A cloth-cutting machine of up to 800 kg stands on four levelling feet, one under each corner post. This part closes the post's lower end and passes the load from the foot into it. The post is an 80 × 40 mm tube with a 2.5 mm wall and 4.5 mm outer corners. The foot has an M16 stud on the post's axis, which must screw up and down for levelling and is locked by a nut from below; its upper end may rise inside the post.

On an uneven floor two diagonal feet can carry everything, which puts 3,900 N on each. Four per machine make 240 a year.

The foot pushes in the middle of the plate, and the post's thin walls hold it round the rim, so the plate bends. Across the short way it spans 35 mm between the walls, with 80 − 16 = 64 mm of width left beside the hole. At 12 mm thick the stress is 3,900 × 35 / 4 / (64 × 12² / 6) = 22 MPa, far below what S235 bears.

The thread sets the thickness as much as the load does: 12 mm gives six turns of M16, so the stud needs no nut inside the closed post.

The outline repeats the post's 80 × 40 mm with its 4.5 mm corners, which leaves an even edge to weld round. The plate is laser-cut, tapped, and coated after welding.

The part in build123d (millimetres):

```python
"""Foot plate."""

from build123d import *

X, Y, Z = Vector(1, 0, 0), Vector(0, 1, 0), Vector(0, 0, 1)
TUBE = 40
WIDE_TUBE = 80
FOOT_PLATE = 12


def rect(u0, u1, v0, v1, r=0):
    return [(u0, v0, r), (u1, v0, r), (u1, v1, r), (u0, v1, r)]


def around(size, at=(0, 0), r=0):
    return rect(at[0] - size[0] / 2, at[0] + size[0] / 2, at[1] - size[1] / 2, at[1] + size[1] / 2, r)


def outline(points):
    """A polygon; a third number rounds that corner."""
    with BuildSketch() as shape:
        Polygon(*[p[:2] for p in points], align=None)
        for u, v, *radius in points:
            if any(radius):
                fillet(shape.vertices().sort_by_distance((u, v))[0], radius[0])
    return shape.sketch


def circles(d, points):
    with BuildSketch() as shape:
        with Locations(*points):
            Circle(d / 2)
    return shape.sketch


def pad(axis, shape, start, end, mode=Mode.ADD):
    plane, along = {"X": (Plane.YZ, X), "Y": (Plane.XZ, Y), "Z": (Plane.XY, Z)}[axis]
    sketch = outline(shape) if isinstance(shape, list) else shape
    extrude(Pos(along * start) * (plane * sketch), amount=end - start, dir=along, mode=mode)


def cut(axis, shape, start, end):
    pad(axis, shape, start, end, Mode.SUBTRACT)


def drill(axis, d, points, start, end):
    cut(axis, circles(d, points), start, end)


CENTRE = [(0, 0)]

with BuildPart() as piece:
    pad("Z", around((WIDE_TUBE, TUBE), r=4.5), 0, FOOT_PLATE)
    drill("Z", 16, CENTRE, 0, FOOT_PLATE)

result = piece.part
```
